- The long member between shoulder and elbow of a robot arm with 1,300 mm reach.
- At each end an aluminium fitting is bonded in. Its spigot is 102.6 mm in diameter and 25 mm long, and its outside is 108 mm, to be met flush. The two fittings' shoulders stand 402.7 mm apart.
- The bond wants a gap of 0.1 mm all round.
- Each spigot has a 3 mm pin, 2.5 mm from the shoulder, that stands out to 52.4 mm from the axis. The two pins, in line, set the angle between the joints. They must not show outside.
- Bending: up to 330 N m from the shoulder's motor, and up to 630 N m for a moment when its brake catches the swinging arm. Stiffness counts, since the tool hangs far out; so does weight.
- Eight thin wires run through.
- 1,500 a year; wiped down and knocked about.

For bending stiffness at low weight I use the full 108 mm diameter with a thin wall: drawn 6063-T6 tube, 3 mm thick, about 1.1 kg.

Drawn tube is not round enough for a 0.1 mm bond gap, so both ends are bored to 102.8 mm, 26 mm deep. That takes 0.4 mm off the wall and leaves 1 mm beyond the spigot. In the bored section the stress is 630,000 N mm / 22,200 mm³ = 28 MPa at most, when the brake catches. Under the motor's 330 N m the tube bends over its length by 330,000 × 403 / (69,000 × 1.36 million) = 1.4 mrad, which is what the diameter is for.

A slot 3.04 mm wide and 4.5 mm long in each mouth takes the pin. It is 1.1 mm deep, so 1.5 mm of wall hides it. At the mouth the spigot still carries most of the load, so the slot costs little strength.

CAD program (CadQuery, mm):

```python
"""Upper tube. A short slot in each end, where the bond has already taken the load, clocks the two joints"""

import cadquery as cq

SHOULDER_OFFSET = 176
UPPER_ARM = 612.7
KEYWAY = (3.04, 1.1)
SEAM = 1
TOOTHED_LIP = 1.5
HOLLOW_LIP = 3.5

LARGE_END, BAND = -82, 13
NECK_LONG = BAND / 2 + (HOLLOW_LIP - TOOTHED_LIP) / 2  # a branch's shoulder to its mating face
LARGE_MATE = LARGE_END - SEAM - BAND + NECK_LONG  # the output's mating face
LARGE_BRANCH = SHOULDER_OFFSET + LARGE_MATE - NECK_LONG
MEDIUM_BRANCH = 63
TUBE_R, TUBE_WALL = 54, 3
LAP = 25
BORING = 0.4
LAP_SLOT = 4.5
SHOULDER_FLARE = 34
ELBOW_FLARE = 18
LEAD_IN = 0.3

tube_long = UPPER_ARM - LARGE_BRANCH - NECK_LONG - SHOULDER_FLARE - MEDIUM_BRANCH - NECK_LONG - ELBOW_FLARE
bore = TUBE_R - TUBE_WALL
socket = bore + BORING
deep = LAP + 1

# The half section (r, z), with the mouths of both sockets broken
tube = (
    cq.Workplane("XZ")
    .polyline([
        (socket + LEAD_IN, 0),
        (TUBE_R, 0),
        (TUBE_R, tube_long),
        (socket + LEAD_IN, tube_long),
        (socket, tube_long - LEAD_IN),
        (socket, tube_long - deep),
        (bore, tube_long - deep),
        (bore, deep),
        (socket, deep),
        (socket, LEAD_IN),
    ])
    .close()
    .revolve(360, (0, 0, 0), (0, 1, 0))
)

slots = (
    cq.Workplane("XY")
    .pushPoints([(0, 0, 0), (0, 0, tube_long)])
    .box(socket + KEYWAY[1], KEYWAY[0], 2 * LAP_SLOT, centered=(False, True, True))
)

result = tube.cut(slots)
```
